An upright steel plate on an ice cream freezer has two M6 threads, 66 mm apart. Midway between them is the datum. A stepper actuator, 42 mm square with four M3 threads on a 31 mm square and a 22 mm neck pointing down, must stand with its axis 40 mm in front of the plate. It lifts and lowers a draw valve below. A spring round the neck, 31 mm outside, closes the valve and pushes up against the actuator's support 40 mm above the datum, with 110 N when shut and 175 N when open. If the actuator jams the valve downward it adds 300 N. The plate reaches 50 mm above the datum. The place is splashed with mix and washed; 150 a year.

The worst load is 175 + 300 = 475 N upward, 40 mm in front of the plate. I fold an angle from 3 mm stainless sheet, 90 mm wide. At the bend, 475 N at 38.5 mm gives 135 MPa over the full width, below the roughly 205 of 304. Upward load also presses the top of the upright against the plate behind it, which relieves the section at the screw holes.

The shelf's underside lies 40 mm above the screws, where the spring seats. Its 22.5 mm hole centres the actuator's neck and is small enough for the 31 mm spring to bear round it. Four 3.4 mm holes take the actuator's screws from below, outside the spring.

Laser and one bend make it in minutes. A milled block would be stiffer than needed and has pockets to clean; this has two flat faces and one open corner. It is passivated for the washing.

The model, in OpenSCAD:

```openscad
// Valve bracket. The origin lies on the plate's front face at the shelf's underside, 40 mm above the datum; z points up and -y to the front.
// ACTUATOR_Z and the second of VALVE_BOLTS are heights above the freezer's axis, which lies 150 mm below the datum.

$fn = 96;
eps = 0.01;

STAND_T = 3;
VALVE_OUT = 40;
// NEMA 17
ACTUATOR_Z = 190;
ACTUATOR_SCREWS = 31;
VALVE_BRACKET_W = 90;
VALVE_BOLTS = [66, 150];
CLEAR_3 = 3.4;
CLEAR_6 = 6.6;

function grid(dx, dy) = [for (k = [-1, 1], i = [-1, 1]) [i * dx / 2, k * dy / 2]];

function arc(centre, r, from, to, steps = 24) =
    [for (i = [0:steps]) let (a = from + (to - from) * i / steps) centre + r * [cos(a), sin(a)]];

// The section of a bent sheet: the plate hangs down from the bend, the shelf runs out to -x.
module fold(bottom, out, t, r) {
    centre = [-t - r, -r];
    polygon(concat(
        [[0, bottom]],
        arc(centre, r + t, 0, 90),
        [[-out, t], [-out, 0]],
        arc(centre, r, 90, 0),
        [[-t, bottom]]
    ));
}

module bore(d, z0, z1) {
    translate([0, 0, z0 - eps])
        cylinder(d = d, h = z1 - z0 + 2 * eps);
}

VALVE_BOLT_AT = [for (s = [-1, 1]) [s * VALVE_BOLTS[0] / 2, VALVE_BOLTS[1]]];

difference() {
    rotate([90, 0, 90])
        linear_extrude(VALVE_BRACKET_W, center = true)
            fold(VALVE_BOLTS[1] - ACTUATOR_Z - 14, VALVE_OUT + 26, STAND_T, STAND_T);

    translate([0, -VALVE_OUT, 0]) {
        bore(22.5, 0, STAND_T);
        for (p = grid(ACTUATOR_SCREWS, ACTUATOR_SCREWS))
            translate(p) bore(CLEAR_3, 0, STAND_T);
    }

    for (p = VALVE_BOLT_AT)
        translate([p[0], 0, p[1] - ACTUATOR_Z])
            rotate([90, 0, 0])
                bore(CLEAR_6, 0, STAND_T);
}
```
